An operator turns a machine's setting wheel by two of these, one in each hand.

- It surrounds a knurled brass insert, 12 mm across and 16 mm long, tapped M8 right through and flush with the base.
- The base seats on the end of a 15 mm steel rod, whose stud fills 14 mm of the insert.
- Length from the base: at most 70 mm, set by the circle in which the wheel turns.
- A hand pushes sideways with up to 100 N. It must not slip off the end.
- Hydraulic oil, metal dust and bare hands are normal; it must not soften or swell.
- We need 1,000 a year and can pay for one simple tool.

Oil and years of handling point to phenolic, which neither softens nor swells. It is compression moulded round the brass insert, so there is no gluing and the knurl takes the torque.

The grip is 50 mm long and 24 mm across at its widest. It starts at 18 mm, just over the rod, swells to 23 mm in the first 20 mm, then widens by 1° a side up to the edge of a shallow dome. The hand thus meets a thicker end and doesn't slide off. The same slope is the draft: the widest line lies at the dome's edge, where the tool parts, so no seam runs under the palm.

A solid end would cure slowly and unevenly. A 6.5 mm core pin passes through the insert's thread and holds it in place in the tool. It leaves a hole to 42 mm from the base, with 8 to 9 mm of material around and above it.

CAD program (build123d, mm):

```python
"""Grip."""

from math import radians, tan
from build123d import *

GRIP_D, GRIP_NECK_D, GRIP_L, GRIP_TAPER_L, GRIP_DOME, DRAFT = 24, 18, 50, 20, 2.5, 1
INSERT_D, INSERT_L, GRIP_CORE_D, GRIP_CORE_L = 12, 16, 6.5, 42

rim_z, slope = GRIP_L - GRIP_DOME, tan(radians(DRAFT))
waist_r = GRIP_D / 2 - (rim_z - GRIP_TAPER_L) * slope
core_r = GRIP_CORE_D / 2 - (GRIP_CORE_L - INSERT_L) * slope
with BuildPart() as grip:
    with BuildSketch(Plane.XZ):
        with BuildLine():
            Polyline((0, GRIP_L), (0, GRIP_CORE_L), (core_r, GRIP_CORE_L), (GRIP_CORE_D / 2, INSERT_L),
                     (INSERT_D / 2, INSERT_L), (INSERT_D / 2, 0), (GRIP_NECK_D / 2, 0), (waist_r, GRIP_TAPER_L),
                     (GRIP_D / 2, rim_z))
            TangentArc((0, GRIP_L), (GRIP_D / 2, rim_z), tangent=(1, 0))
        make_face()
    revolve()

result = grip.part
```
